- Job: close the open back of a robot's lift column, behind a moving carriage. It must come off to the rear by itself, with the neighbouring panels in place.
- All sizes from the lift axis at floor level, y to the rear.
- Two side panels end in flanges that point to the rear. Their outer faces are at x ±61.5, they are flat from y 59.7, where the panels bend away outward, to their ends at y 76.5, and they stand from z 14 to 687. They have M5 threads that face outward at y 69, z 40, 247, 454 and 661.
- The carriage, rounded at the back to a radius of 65 mm about the axis, runs up and down and must not touch.
- The column's floor plate ends at y 76.5, z 14 to 28. The top deck's underside is at z 688.5.
- A fan holds up to 60 Pa of suction inside. Clean-room air.
- 400 needed a year.

The threads face sideways, so a flat strip would have nothing to be screwed to. The cover is therefore a channel whose two legs slip over the flanges from behind, with 123.6 mm between them. The flanges measure 123 mm over their outer faces, and legs set at exactly that width would have no play: paint of some 0.06 mm on each of the four touching faces would make the cover 0.24 mm tight, and the legs would scrape paint off into clean-room air. The extra 0.6 mm leaves 0.36 mm of play after painting; the screws then draw the legs onto the flanges.

The cover is 126.6 mm wide outside, 20 mm deep and 674 mm tall, laser-cut from 1.5 mm 5052-H32, bent twice and painted. Suction pulls on it with only 60 Pa x 0.127 m x 0.674 m = 5 N, and the legs stiffen the long web.

The web's inner face lies at y 78.5. That is 2 mm behind the flanges and the floor plate, so that neither holds the legs off their screws, and 13.5 mm behind the carriage's rim at y 65. Each leg has four 5.5 mm holes for M5. The upper end stops at z 688, half a millimetre under the deck, so the channel can be drawn straight back without lifting anything.

The part in build123d (millimetres):

```python
"""Spine cover."""

from build123d import *

RIGHT = (1, 0, 0)
CUT = Mode.SUBTRACT
CLEAR = {2: 2.4, 2.5: 2.9, 3: 3.4, 4: 4.5, 5: 5.5, 6: 6.6, 8: 9, 10: 11}
SHEET = 1.5


def grid(us, vs):
    return [(u, v) for u in us for v in vs]


COLUMN_TOP = 688.5
SPINE_X = 63
SPINE_PLAY = 0.3  # between each leg and its flange, for the paint on both
SPINE_Y = (58, 80)
REAR_Z = (14, 687)
SPINE_SCREWS = grid([69], [40, 247, 454, 661])


def outline(corners):
    """A polygon through (u, v) or (u, v, radius)."""
    with BuildSketch() as sketch:
        with BuildLine():
            Polyline(*[c[:2] for c in corners], close=True)
        make_face()
        for u, v, radius in (c for c in corners if len(c) == 3 and c[2]):
            fillet(sketch.vertices().sort_by_distance((u, v, 0))[0], radius)
    return sketch.sketch if sketch.face().normal_at().Z > 0 else Sketch([-sketch.face()])


def folded(line, thickness):
    """The section of a sheet along its middle line, bent at an inside radius of one thickness."""
    points = [Vector(*p) for p in line]
    runs = [(b - a).normalized() for a, b in zip(points, points[1:])]
    faces = {1: [], -1: []}
    for point, before, after in zip(points, runs[:1] + runs, runs + runs[-1:]):
        mitre = Vector(-before.Y - after.Y, before.X + after.X) / (1 + before.dot(after))
        turn = before.cross(after).Z
        for side, face in faces.items():
            corner = point + mitre * (side * thickness / 2)
            face.append((corner.X, corner.Y, 0 if abs(turn) < 1e-6 else thickness * (1 if turn * side > 0 else 2)))
    return outline(faces[1] + faces[-1][::-1])


def on(axis, level, points):
    """Points (u, v) on the plane square to an axis: (y, z) for x, (x, z) for y, (x, y) for z."""
    return [{"x": (level, u, v), "y": (u, level, v), "z": (u, v, level)}[axis] for u, v in points]


def prism(sketch, axis, start, end, mode=Mode.ADD, draft=0):
    """Extrudes a sketch along an axis; with draft it narrows toward the end."""
    plane = {"x": Plane.YZ.offset(start), "y": Plane.XZ.offset(-start), "z": Plane.XY.offset(start)}[axis]
    way = Vector(on(axis, end - start, [(0, 0)])[0]).normalized()
    profile = plane * sketch
    body = extrude(profile, abs(end - start), dir=way, mode=Mode.PRIVATE if draft else mode)
    if draft:
        walls = [face for face in body.faces() if abs(face.normal_at().dot(way)) < 0.5]
        add(body.solid().draft(walls, Plane(plane.origin, z_dir=way), draft), mode=mode)


def drill(points, way, diameter, depth):
    with Locations(*[Plane(point, z_dir=way) for point in points]):
        Cylinder(diameter / 2, depth, align=(Align.CENTER, Align.CENTER, Align.MIN), mode=CUT)


x, front, back = SPINE_X + SPINE_PLAY - SHEET / 2, SPINE_Y[0] + 2, SPINE_Y[1] - SHEET / 2
with BuildPart() as part:
    prism(folded([(-x, front), (-x, back), (x, back), (x, front)], SHEET), "z", REAR_Z[0], COLUMN_TOP - 0.5)
    drill(on("x", -x - SHEET, SPINE_SCREWS), RIGHT, CLEAR[5], 2 * (x + SHEET))

result = part.part
```
